- Sheet for the rotor core of a servo motor; the stacked core is 64 mm long and carries eight magnets.
- Shaft: straight-knurled seat, 36.06 mm in diameter, onto which the core is pressed.
- Magnets: flat-backed, 21.5 mm wide, 57 g each, evenly spaced, backs 29 mm from the axis. They are glued on and must find their own places.
- End rings: they bear on both ends of the core and are recessed 0.5 mm out to a 52 mm diameter.
- Torque 18 N m peak, speed 2500 rpm.
- The sheets reach the press as one pack.
- Needed: 512,000 sheets a year.

Magnetic steel in 0.5 mm sheet, M400-50A, comes off a progressive die already stacked, which suits half a million pieces a year.

The outline is an octagon, 58 mm across its flats, so each flat-backed magnet has a full seat. Ribs 1 mm high at the corners leave 21.7 mm between them, 0.1 mm of play on each side of a magnet. They place the magnets; the glue carries the load. At peak torque a magnet passes 18 / 8 / 0.029 = 78 N over 21.5 × 64 mm, only 0.06 MPa. At 2500 rpm its 57 g, centred 32 mm from the axis, also pull outward with 0.057 × 0.032 × 262² = 125 N, or 0.09 MPa, which is still little for a structural adhesive.

The 36 mm bore is 0.06 mm under the knurl, which bites into the sheets.

Four pegs, 3 mm across and 0.25 mm high, lock each sheet to the next. On a 47 mm circle they leave 4 mm of steel towards both the bore and the magnet seat. With pegs on every sheet, each pack would also lock to the next one in the die, and no separate 64 mm core would come out. So the die has a punch stroke that pierces four 2.98 mm holes right through every 128th sheet, at the end of the pack to which the pegs point, in place of the pits and pegs. The neighbouring sheet's pegs are tight in these holes and reach only halfway through, so nothing stands out towards the end ring. The model below builds both sheets, each by itself, and its result is the common one with pegs.

CAD program (CadQuery, mm):

```python
"""Rotor lamination."""

import math
import cadquery as cq


def polar(r, degrees):
    return r * math.cos(math.radians(degrees)), r * math.sin(math.radians(degrees))


def ring_of(r, count, first=0):
    return [polar(r, first + 360 * k / count) for k in range(count)]


SHEET_T = 0.5
INTERLOCK_D, INTERLOCK_H, INTERLOCK_FIT = 3, 0.25, 0.02  # half-sheared pegs by which the dies stack the sheets to packs
ROTOR_INTERLOCK_PCD = 47
POLES = 8
CORE_AF = 58
CORE_SEAT = 36
MAGNET_W = 21.5
CORE_RIB = 1
ROTOR_INTERLOCKS = ring_of(ROTOR_INTERLOCK_PCD / 2, POLES // 2)


def rods(places, d, low, high):
    return cq.Workplane("XY", origin=(0, 0, low)).pushPoints(places).circle(d / 2).extrude(high - low)


def interlock(sheet, places):
    """A pit in a sheet's underside and the peg above it, which is tight in the next sheet's pit."""
    pegs = rods(places, INTERLOCK_D, SHEET_T, SHEET_T + INTERLOCK_H)
    pits = rods(places, INTERLOCK_D - INTERLOCK_FIT, 0, INTERLOCK_H)
    return sheet.union(pegs).cut(pits)


def core_outline():
    """Eight flats, with a rib at each corner that locates the magnets."""
    seat, edge = CORE_AF / 2, MAGNET_W / 2 + 0.1
    flat = [(seat + CORE_RIB, -edge), (seat, -edge), (seat, edge), (seat + CORE_RIB, edge)]
    return [
        polar(math.hypot(x, y), math.degrees(math.atan2(y, x)) + 360 / POLES * k)
        for k in range(POLES)
        for x, y in flat
    ]


def pierce(sheet, places):
    """Holes through a pack's end sheet: they take its neighbour's pegs, and it has none to catch the next pack."""
    return sheet.cut(rods(places, INTERLOCK_D - INTERLOCK_FIT, 0, SHEET_T))


def make_rotor_lamination(pack_end=False):
    lamination = (
        cq.Workplane("XY")
        .polyline(core_outline())
        .close()
        .moveTo(0, 0)
        .circle(CORE_SEAT / 2)
        .extrude(SHEET_T)
    )
    if pack_end:
        return pierce(lamination, ROTOR_INTERLOCKS)
    return interlock(lamination, ROTOR_INTERLOCKS)


pack_end_lamination = make_rotor_lamination(pack_end=True)  # every 128th sheet

result = make_rotor_lamination()  # the other 127 of a pack
```
